- Joins the case of a small-boat tiller autopilot to its tail fitting, and houses the inner end of the push rod.
- Datum: the tube's rear end, which meets the fitting's 44 mm flange.
- Rear: the fitting's plug, 39.9 mm across, reaches 34 mm in. It carries two O-rings of 2 mm cord in grooves 36.8 mm across, which start at 2 and 27 mm. It has M5 threads at 20 mm, top and bottom.
- Front: the case's socket, 44.1 mm bore, runs from 68 to 102 mm. It has M5 threads at 78 mm on both sides and at 95 mm on top.
- A guide 28 mm across runs through the middle.
- Load: 560 N along the axis, both ways.
- Open cockpit, salt spray, handled daily.
- 300 a year.

Salt spray and daily handling point to 316 stainless, polished. I start from drawn tube and turn it to 44 mm, which leaves 0.1 mm in the socket for a bonding film. The length follows from the two neighbours: 102 mm.

Drawn tube isn't round enough inside for O-rings, so I bore the rear 35 mm to 40 mm. The groove is then 1.6 mm deep, which squeezes the 2 mm cord by a fifth. The rings stand 40.8 mm across before fitting, so a 0.5 mm chamfer opens the mouth to 41 and leads them in. Ahead of the seat the bore stays at 39 mm, well clear of the guide.

Five 5.2 mm holes, drilled in a jig, pass the M5 screws. The two rear ones are the worst placed, in a 2 mm wall.

Those two holes open into the seat. The front O-ring stands 0.4 mm proud of the bore and must slide past them on its way to 27 mm, so sharp edges would cut it. I give their inner edges a smooth 0.5 mm round. That leaves 1.5 mm of wall on the screws: 560/(2 × 5 × 1.5) = 37 MPa of bearing pressure, which is little for this steel.

The part in FreeCAD (millimetres):

```python
"""Tail tube, built along z from its rear end, with y up.

TUBE_X, TUBE_SCREW_X and the places in NECK_SCREWS count forward from the case's rear face, 110 mm ahead of that end; the directions in NECK_SCREWS are (forward, across, up).
"""

import math

import FreeCAD as App
import Part
from FreeCAD import Vector

NECK_L = 42
NECK_SEAT = 34
NECK_SCREWS = [(-15, (0, 0, 1)), (-32, (0, 1, 0)), (-32, (0, -1, 0))]
LEAD_IN = 0.5
TUBE_D = 44
TUBE_X = -110
TUBE_BORE, TUBE_SEAT_D, TUBE_SEAT_L = 39, 40, 35  # the seat is bored for the plug
TUBE_L = NECK_SEAT - NECK_L - TUBE_X
TUBE_SCREW_X, TUBE_HOLE = -90, 5.2
HOLE_ROUND = 0.5  # inside the two rear holes, so that they don't cut the O-ring that slides past


def half_section(*corners):
    """Half section of a piece turned about z; a corner is (diameter, z) or (diameter, z, chamfer)."""
    points = [Vector(c[0] / 2, 0, c[1]) for c in corners]
    outline = []
    for k, (corner, point) in enumerate(zip(corners, points)):
        neighbours = points[k - 1], points[(k + 1) % len(points)]
        outline += [point + (n - point).normalize() * corner[2] for n in neighbours] if len(corner) > 2 else [point]
    return Part.Face(Part.makePolygon(outline + outline[:1]))


def bored(d, depth, at, along):
    return Part.makeCylinder(d / 2, depth, Vector(*at), Vector(*along))


TUBE_HOLES = [(x - TUBE_X, (way[1], way[2], 0)) for x, way in NECK_SCREWS] + [(TUBE_SCREW_X - TUBE_X, (0, side, 0)) for side in (1, -1)]


def tube_blank():
    section = half_section((TUBE_SEAT_D, 0, LEAD_IN), (TUBE_D, 0, LEAD_IN), (TUBE_D, TUBE_L, LEAD_IN), (TUBE_BORE, TUBE_L, LEAD_IN),
                           (TUBE_BORE, TUBE_SEAT_L + 1), (TUBE_SEAT_D, TUBE_SEAT_L))
    return section.revolve(Vector(0, 0, 0), Vector(0, 0, 1), 360)


def in_seat(p):
    """Whether p, the centre of an edge, is that of a rear hole's rim in the seat."""
    return abs(p.z - (TUBE_SCREW_X - TUBE_X)) < 0.1 and math.hypot(p.x, p.y) < TUBE_SEAT_D / 2


tube = tube_blank()
for z, way in TUBE_HOLES:
    tube = tube.cut(bored(TUBE_HOLE, TUBE_D, (0, 0, z), way))
tube = tube.makeFillet(HOLE_ROUND, [e for e in tube.Edges if in_seat(e.CenterOfMass)])

result = tube
Part.show(result)
```
